- Encloses a gearmotor that stands out from the flat face of a rover's leg; keeps lunar dust off it and spreads a heater's warmth.
- Datum: the leg's face, on the motor's axis.
- Gearmotor: 22 mm across, ends at 47 mm. A plug socket, 12.5 × 4.2 mm, projects 3.5 mm further and must stay reachable.
- A soft sponge ring, 21 mm outside, 15 mm inside and 3.5 mm thick, lies on the motor's end and needs squeezing by about a third.
- Leg: three M2.5 threads, evenly spaced on a 33 mm circle, on a round pad of 41 mm.
- Foil heater, 20 × 77 mm, to be wrapped once round the outside.
- The opposite motor's cover faces this one; both must stay within 60 mm of their legs, to leave room for plugs.
- Vacuum; no load but its own weight at 12 g.
- Quantity: 16 a year.

A heater works best round a wall that conducts, so the cover is aluminium 6061-T6, turned in one piece and anodised.

The bore is 22.4 mm, which leaves 0.2 mm round the motor. The outside is 24.6 mm: its circumference is 77.3 mm, so the 77 mm foil goes round once without lapping. That makes the wall 1.1 mm.

The far end is a 1.5 mm lip with a 15 mm hole, through which the plug socket can be reached. The lip's inner face stands at 49.5 mm, leaving 2.5 mm for the 3.5 mm sponge. That squeezes it by 29% and shuts the dust path round the socket. Total length is 51 mm.

A flange, 40 mm across and 2.5 mm thick, takes the three screws. Their 4.7 mm heads clear the tube by 1.8 mm.

CAD program (FreeCAD, mm):

```python
"""Motor cover."""

import FreeCAD as App
import Part
from FreeCAD import Vector
from math import cos, radians, sin

DRIVE_FLANGE_D = 40
DRIVE_FLANGE_T = 2.5
DRIVE_PCD = 33
COVER_D = 24.6
COVER_BORE = 22.4
COVER_L = 51
COVER_HOLE = 15
CLEAR = {2.5: 2.9}


def circled(pcd, start, count=3):
    return [(pcd / 2 * cos(radians(start + 360 * k / count)), pcd / 2 * sin(radians(start + 360 * k / count))) for k in range(count)]


def turned(outside, inside):
    """Revolves a profile of (radius, z) about Z; both lists run from the same end."""
    points = [Vector(r, 0, z) for r, z in outside + inside[::-1]]
    face = Part.Face(Part.makePolygon(points + points[:1]))
    return face.revolve(Vector(0, 0, 0), Vector(0, 0, 1), 360)


def rod(d, z0, z1, at=((0, 0),)):
    return [Part.makeCylinder(d / 2, z1 - z0, Vector(x, y, z0)) for x, y in at]


COVER_OUTSIDE = [(DRIVE_FLANGE_D / 2, 0), (DRIVE_FLANGE_D / 2, DRIVE_FLANGE_T), (COVER_D / 2, DRIVE_FLANGE_T), (COVER_D / 2, COVER_L - 0.5), (COVER_D / 2 - 0.5, COVER_L)]
COVER_INSIDE = [(COVER_BORE / 2 + 0.5, 0), (COVER_BORE / 2, 0.5), (COVER_BORE / 2, COVER_L - 1.5), (COVER_HOLE / 2, COVER_L - 1.5), (COVER_HOLE / 2, COVER_L)]

cover = turned(COVER_OUTSIDE, COVER_INSIDE)
cover = cover.cut(rod(CLEAR[2.5], 0, DRIVE_FLANGE_T, circled(DRIVE_PCD, 90)))

result = cover
Part.show(result)
```
